In a ball transfer unit, this housing stands on a flat deck and carries a race cup that takes up to 334 N from the load ball. Heights are from the deck: the cup's flange, 42 mm across with four notches 5.3 mm wide and 2 mm deep, rests at 13.5 mm and must be centred, and its lowest point, with a water drain, is at 4.8 mm. A stud with a 6.35 mm square neck and a head 12.7 mm across and 1.7 mm high clamps the housing over a 9.1 mm deck hole with about 3.9 kN and must not turn in it, while a cover of 42.9 mm bore slips over the outside and is closed underneath; 40,000 are needed a year, and drained water and dirt must get out.

A round cup shape at 40,000 a year suits drawing, here from 1.5 mm DC01, zinc plated against the drained water.

The outside is 42.6 mm, 0.15 mm a side inside the cover. The rim is coined to 13.5 mm, since it sets the ball's height. Four lugs, 5 mm wide, stand 1.2 mm above it in the cup's notches and centre the cup.

The floor is flat where the stud clamps it. Between head and deck, 3.9 kN spreads over about 62 mm², or 63 MPa. A 6.6 mm square hole keys the neck. Above the head, 4.8 − 1.5 − 1.7 leaves 1.6 mm for water to pass.

From the seat the wall rises as a 25° cone, which gives the cover's edge something to close under. Three 5 × 4 mm windows at the cone's foot let water and dirt out; their outer ends are 1.6 mm above the deck.

The model, in CadQuery:

```python
"""Base shell."""

import math
import cadquery as cq

UNIT_D = 44.5
COVER_T = 0.8
COVER_BORE = UNIT_D - 2 * COVER_T
BASE_T = 1.5
BASE_D = COVER_BORE - 0.3  # the cover slips over it
BASE_H = 13.5
BASE_SEAT = 13  # radius
BASE_SLOPE = 25
BASE_R = 5
BASE_HOLE = 6.6  # square
OUTLET = (5, 4, 1.5)  # long, wide, corner: windows at the foot of the cone let water and dirt out, clear of the deck
OUTLETS = (14, 3)  # radius and count
LUG = (5, 1.2)  # wide and high: lugs on the base's rim stand in notches of the cup and centre it
LUGS = 4


def on_cone(radius):
    """The point of the base's cone at this radius."""
    return (radius, (radius - BASE_SEAT) * math.tan(math.radians(BASE_SLOPE)))


pierced = True

# the shell, up to the lugs' tops
base = (
    cq.Workplane("XZ")
    .polyline([
        (0, 0),
        (BASE_SEAT, 0),
        on_cone(BASE_D / 2),
        (BASE_D / 2, BASE_H + LUG[1]),
        (0, BASE_H + LUG[1]),
    ])
    .close()
    .revolve(360, (0, 0, 0), (0, 1, 0))
    .edges("%CIRCLE and (not >Z)")
    .fillet(BASE_R)
    .faces(">Z")
    .shell(-BASE_T)
)

# the rim between the lugs
rim = cq.Workplane("XY", origin=(0, 0, BASE_H))
lugs = rim.polarArray(BASE_D / 2, 0, 360, LUGS).rect(LUG[0], LUG[0]).extrude(LUG[1])
base = base.cut(rim.circle(UNIT_D / 2).extrude(LUG[1]).cut(lugs))

if pierced:
    outlets = (
        cq.Sketch()
        .parray(OUTLETS[0], 0, 360, OUTLETS[1])
        .rect(OUTLET[0], OUTLET[1])
        .reset()
        .vertices()
        .fillet(OUTLET[2])
    )
    base = base.cut(cq.Workplane("XY").rect(BASE_HOLE, BASE_HOLE).extrude(BASE_H))
    base = base.cut(cq.Workplane("XY").placeSketch(outlets).extrude(BASE_H))

result = base
```
